- Holds a robot's forward-looking infrared sensor behind the bumper's window, keeps stray light out, and carries the leaf spring that presses the bumper forward.
- Datum: robot's centre at floor level; x sideways, f forward, z up.
- Bumper's inner face: f 172 at x 0, z 52; it moves 3.5 back.
- Sensor board: 30 × 16, centred at x 0, z 52, front face at f 158.4. Two lenses stand 5 forward, 7 and 5 in diameter, at x ∓6.
- Infrared pane: 26 × 13 × 1, ahead of the lenses.
- Leaf spring: flat part 28 × 8, back at f 160.4, z 38; two 2.2 screws at x ±8, 6.5 long. It pushes back with up to 6 N.
- Chassis bosses: tops at z 34.5, x ±25.5, f 152.5, for 2.9 screws.
- Deck skirt above: lower edge at z 60, notched up to z 61.1 across x ±16.3.
- 100,000 a year, in household dust.

One dark ABS moulding combines shield, hood and spring seat, so the sensor and spring go in as one unit.

The shield is 78 mm wide and 2 mm thick, and ends 0.5 mm under the deck's skirt. From it a 31 × 17 mm hood runs forward to f 166.8. With the bumper fully back, about 0.6 mm remains at the hood's upper corners. The pane lies in a pocket 1 mm deep, and its 23 × 10 mm opening leaves a ledge for glue.

The spring's bosses are 7.4 mm deep, enough for the 6.5 mm screws. They stand only 3.5 mm above the feet's underside, so 6 N tilts the frame with just 21 N·mm. The two feet are 3 mm thick. Their screw holes are slots open at the back, which the mould forms in its own direction of draw.

CAD program (CadQuery, mm):

```python
"""Sensor frame. Drawn as seen from ahead; z points forward from the robot's middle."""

from math import asin, cos, radians, sin, tan
import cadquery as cq


def pair(*spots):
    """Each spot and its twin on the robot's other side."""
    return [(side * x, y) for x, y in spots for side in (1, -1)]


DRAFT = 0.75
WALL = 3.0  # thickness of the feet
THIN = 2.0  # thickness of the shield
SCREW = {"clear": 3.2}  # thread-forming, ST2.9
SMALL = {"d": 2.2, "pilot": 1.75, "boss": 4.8}  # thread-forming, ST2.2
BORE_DRAFT = 0.65
APRON_Z = 60
WINDOW_Z = 52
LEAF_Y = -160.4
LEAF_Z = 38
LEAF_SCREW = 8
EYE_Y, EYE, EYE_BACK = -166.8, (31, 17), -153  # the front sensor's frame
PANE = (26, 13, 1)
EYE_SCREWS, EYE_Z, EYE_WINGS = pair((25.5, -152.5)), 34.5, 39


def lean(height, draft=DRAFT):
    return abs(height) * tan(radians(draft))


def slab(wide, long, y, z0, z1, radius, draft=0):
    """A block with round corners, centred on x = 0, from z0 up to z1; it narrows upward by the draft."""
    outline = cq.Sketch().rect(wide, long).vertices().fillet(radius)
    return cq.Workplane("XY", origin=(0, y, z0)).placeSketch(outline).extrude(z1 - z0, taper=draft)


def turned(profile, x, y):
    """Revolves a profile of (radius, z) about an axis along z at (x, y)."""
    return cq.Workplane("XZ").polyline(profile).close().revolve(360, (0, 0, 0), (0, 1, 0)).translate((x, y, 0))


face, apron, back = -EYE_Y, -LEAF_Y, -EYE_BACK
screws = pair((LEAF_SCREW, LEAF_Z))

# shuts out stray light, and carries the bumper's spring
top = APRON_Z - 0.5
frame = slab(2 * EYE_WINGS, top - EYE_Z, (EYE_Z + top) / 2, apron - THIN, apron, 2)

frame = (
    frame
    .union(slab(EYE[0], EYE[1], WINDOW_Z, apron - THIN, face, 3.5, DRAFT))
    .cut(slab(EYE[0] - 3.4, EYE[1] - 3.4, WINDOW_Z, apron - THIN, face - PANE[2] - 1.2, 1.8, DRAFT))
    .cut(slab(PANE[0] + 0.2, PANE[1] + 0.2, WINDOW_Z, face - PANE[2], face, 2.1))
    .cut(slab(PANE[0] - 3, PANE[1] - 3, WINDOW_Z, apron, face, 1))
)

# Bosses for the spring, and slotted feet
boss = SMALL["boss"] / 2
boss_profile = [(0, apron - 1), (boss + lean(apron - 1 - back), apron - 1), (boss, back), (0, back)]

# Drafted holes for thread-forming screws; true to size in the middle of the thread
lead = 0.3
mouth = SMALL["pilot"] / 2 + lean(SMALL["d"], BORE_DRAFT)
pilot_profile = [
    (0, apron),
    (mouth + lead, apron),
    (mouth, apron - lead),
    (mouth - lean(apron - back, BORE_DRAFT), back),
    (0, back),
]
for x, y in screws:
    frame = frame.union(turned(boss_profile, x, y))
for x, y in screws:
    frame = frame.cut(turned(pilot_profile, x, y))

# The slots widen a little toward their open ends
near, far, reach = SCREW["clear"] / 2, SCREW["clear"] / 2 + 0.15, 6
flare = asin((far - near) / reach)
for x, y in EYE_SCREWS:
    foot = (
        cq.Workplane(cq.Plane((x, EYE_Z + WALL / 2, apron - 1), (1, 0, 0), (0, 0, -1)))
        .rect(9, WALL)
        .extrude(apron - 1 - (-y - 4), taper=0.6)
    )
    slot = (
        cq.Workplane("XZ", origin=(x, EYE_Z + WALL + 1, -y))
        .moveTo(far * cos(flare), far * sin(flare) - reach)
        .lineTo(near * cos(flare), near * sin(flare))
        .threePointArc((0, near), (-near * cos(flare), near * sin(flare)))
        .lineTo(-far * cos(flare), far * sin(flare) - reach)
        .close()
        .extrude(WALL + 2)
    )
    frame = frame.union(foot).cut(slot)

result = frame
```
